This deck closes the body of a small racing quadcopter and carries its flight pack. Positions are in mm from the craft's centre, +y to the nose.

- Rests on eight M3-threaded posts at (±34.3, 52.0), (±26.8, 63.8), (±42.5, -42.5) and (±53.2, -33.4).
- Two upright plates, 1.5 thick, stand on it. Spacers 40 long and their screws draw them together. Each has a neck 3.6 wide through the deck's side at y = -61 and a hook round its front edge at y = 63. The hooks leave 1.7 of height.
- Pack: 35 wide, 140 g, under a strap 15 x 1.5 that passes down at x = ±18.4, y = -8.5.
- Aerial tubes, 3.1 across, at (±25.7, 6).
- A plug holder hangs below from 2.9 screws at (±10, -55) and a 2.5 x 1 cable tie at (±10.1, -61.6). It passes on 45 N fore and aft and 20 N down.
- 2,000 a year.

Everything the deck meets can be reached by holes, slots and notches, so a flat plate does it. I laser-cut it from 1.5 mm aluminium 7075-T6, which leaves 0.2 mm in the hooks, and anodise it black.

The outline follows the posts: two lobes at the rear, 115 mm across, and a 48 mm waist. Holes for posts, aerials and holder screws are 3.2 mm.

The side notches are 3.8 mm wide for the 3.6 mm necks. Their floors lie 40.1 mm apart, 0.05 mm a side more than the spacers, so the spacers' screws clamp the deck between the upright plates. The notch corners have only 0.2 mm radius, so that the plates' edges seat.

The strap slots are 2.6 mm wide for a 1.5 mm strap. The tie slots, 3.3 x 1.6 mm, keep the tie close beside the plug holder. Chevrons are cut through the front half and plain windows through the rear.

The part in CadQuery (millimetres):

```python
"""Upper deck."""

import math
import cadquery as cq

MOTOR_XY = 106
FRONT_SWEEP, REAR_SWEEP = 32.5, -49.5  # the arms' angles to the cross axis
DECK_T = 1.5
CROSS_POST_L = 40
M3_CLEAR = 3.2
CUT_R, THROAT_R = 0.8, 0.2  # inside corners, and those in which another plate's edge sits
ROOT_U, POST_V = -89.5, 7  # the posts, along and across the arm from the motor's axis
TIE_T = 1
TAIL_W, NOTCH_Y, NOTCH_W = 21.5, -61, 3.8
DECK_NOSE = [(0, 70.2, 3), (12, 65, 6)]
DECK_SIDE = [(27.9, 69.1, 3.5), (39.5, 50.9, 3.5), (19.5, 27.5, 22), (33.7, 0.8, 1), (38.5, 1, CUT_R), (37.6, -4, 1), (59, -33.9, 4),
             (42.3, -48.2, 4), (26, -33.5, 4), (TAIL_W, -36, 3)]
UPPER_TAIL = [(TAIL_W, -68.5, 3), (0, -75.5, 5)]
PLAY = 0.1
SIDE_X = CROSS_POST_L / 2
PINCH = 0.05  # the deck is so much wider on each side than the cross posts are long, so that their screws clamp it between the side plates
FRONT_STEP_Y, FRONT_STEP_X, NOSE_EDGE_Y = 63, 23.4, 65.3  # the notch in which a side plate hooks over the deck's front edge
CHEVRON = [(0, 4.6, CUT_R), (6.2, -3.2, CUT_R), (4.4, -4.4, CUT_R), (0, -1, 0.5)]
UPPER_CHEVRONS = (34, 46)
LOBE_HOLE = (39.4, -13.5)
LOBE_HOLE_D = 2.5
STRAP_X = 18.4
STRAP_SLOT_W, STRAP_SLOT_ENDS, STRAP_SLOT_IN = 2.6, (-18.5, 7), 11
LEAD_SLOT_Y, LEAD_SLOT = -22.5, (11, 5)
DECK_WINDOW = [(-3.5, -32, 1), (7.5, -32, 1), (4.5, -48, 1), (-6.5, -48, 1)]
PLUG_WINDOW = [(6.5, -63.2, 1), (8.4, -67.2, 1), (6.5, -71.2, 1)]
AERIAL_AT = (25.7, 6)
XT60 = (15.6, 16, 8.1)
XT60_Y = -74.5
XT60_GRIP = (12.9, 3, 0.6)  # the recess in both flat faces: from the mouth, width, depth
PLUG_TIE_Y, PLUG_TIE_SLOT = XT60_Y + XT60_GRIP[0], (3.3, 1.6)
HOLDER_WALL = 1.7
HOLDER_W = XT60[0] + 2 * (PLAY + HOLDER_WALL)
HOLDER_SCREW_AT = (10, 19.5)


def blend(before, corner, after, radius):
    """Where an arc of that radius leaves the leg before a corner, its middle, and where it meets the next leg."""
    back, on = (before - corner).normalized(), (after - corner).normalized()
    half = back.getAngle(on) / 2
    run = radius / math.tan(half)
    return corner + back * run, corner + (back + on).normalized() * (radius / math.sin(half) - radius), corner + on * run


def outline(corners):
    """A closed wire through corners (x, y, radius)."""
    points = [cq.Vector(x, y) for x, y, _ in corners]
    stops = [blend(points[k - 1], point, points[(k + 1) % len(points)], corners[k][2]) for k, point in enumerate(points)]
    end = stops[0][2]
    wire = cq.Workplane("XY").moveTo(end.x, end.y)
    for start, middle, following in stops[1:] + stops[:1]:
        if (start - end).Length > 1e-6:
            wire = wire.lineTo(start.x, start.y)
        wire = wire.threePointArc((middle.x, middle.y), (following.x, following.y))
        end = following
    return wire.close()


def both_sides(half):
    """The corners of a right half, and their mirror images."""
    return half + [(-x, *rest) for x, *rest in half[::-1] if x]


def mirrored(x, y):
    return [(-x, y), (x, y)]


def post_at(end, v):
    """A post's place on a right arm, v across it."""
    sweep = math.radians(FRONT_SWEEP if end > 0 else REAR_SWEEP)
    return (MOTOR_XY + ROOT_U * math.cos(sweep) - v * math.sin(sweep),
            end * MOTOR_XY + ROOT_U * math.sin(sweep) + v * math.cos(sweep))


POSTS = [place for end in (1, -1) for v in (-POST_V, POST_V) for place in mirrored(*post_at(end, v))]
PLUG_TIE_X = HOLDER_W / 2 + TIE_T / 2
HOLDER_SCREWS = [(x, XT60_Y + y) for x, y in mirrored(*HOLDER_SCREW_AT)]


def deck_outline(front, tail):
    ahead, behind, floor = NOTCH_Y + NOTCH_W / 2, NOTCH_Y - NOTCH_W / 2, SIDE_X + PINCH
    notch = [(TAIL_W, ahead, 0.3), (floor, ahead, THROAT_R), (floor, behind, THROAT_R), (TAIL_W, behind, 0.3)]
    return outline(both_sides(DECK_NOSE + front + DECK_SIDE + notch + tail))


step = [(SIDE_X + PINCH, NOSE_EDGE_Y, 0.3), (SIDE_X + PINCH, FRONT_STEP_Y, THROAT_R), (FRONT_STEP_X, FRONT_STEP_Y, THROAT_R), (FRONT_STEP_X, NOSE_EDGE_Y + 1, 1)]
(rear, front), half = STRAP_SLOT_ENDS, STRAP_SLOT_W / 2
strap_slot = [(STRAP_SLOT_IN, front + half, 1), (STRAP_X + half, front + half, 1), (STRAP_X + half, rear - half, 1), (STRAP_SLOT_IN, rear - half, 1),
              (STRAP_SLOT_IN, rear + half, 1), (STRAP_X - half, rear + half, 0.5), (STRAP_X - half, front - half, 0.5), (STRAP_SLOT_IN, front - half, 1)]

screw_holes = cq.Workplane("XY").pushPoints(POSTS + HOLDER_SCREWS + mirrored(*AERIAL_AT)).circle(M3_CLEAR / 2).extrude(DECK_T)
lobe_holes = cq.Workplane("XY").pushPoints(mirrored(*LOBE_HOLE)).circle(LOBE_HOLE_D / 2).extrude(DECK_T)
lead_slot = (
    cq.Workplane("XY", origin=(0, LEAD_SLOT_Y, 0))
    .rect(*LEAD_SLOT)
    .extrude(DECK_T)
    .edges("|Z")
    .fillet(2)
)
tie_slots = cq.Workplane("XY").pushPoints(mirrored(PLUG_TIE_X, PLUG_TIE_Y)).slot2D(*PLUG_TIE_SLOT, 90).extrude(DECK_T)

deck = deck_outline(step, UPPER_TAIL).extrude(DECK_T).cut(screw_holes).cut(lobe_holes)
for y in UPPER_CHEVRONS:
    deck = deck.cut(outline(both_sides(CHEVRON)).extrude(DECK_T).translate((0, y, 0)))
for side in (-1, 1):
    deck = deck.cut(outline([(side * x, y, r) for x, y, r in strap_slot]).extrude(DECK_T))
deck = (
    deck.cut(lead_slot)
    .cut(tie_slots)
    .cut(outline(DECK_WINDOW).extrude(DECK_T))
    .cut(outline(both_sides(PLUG_WINDOW)).extrude(DECK_T))
)

result = deck
```
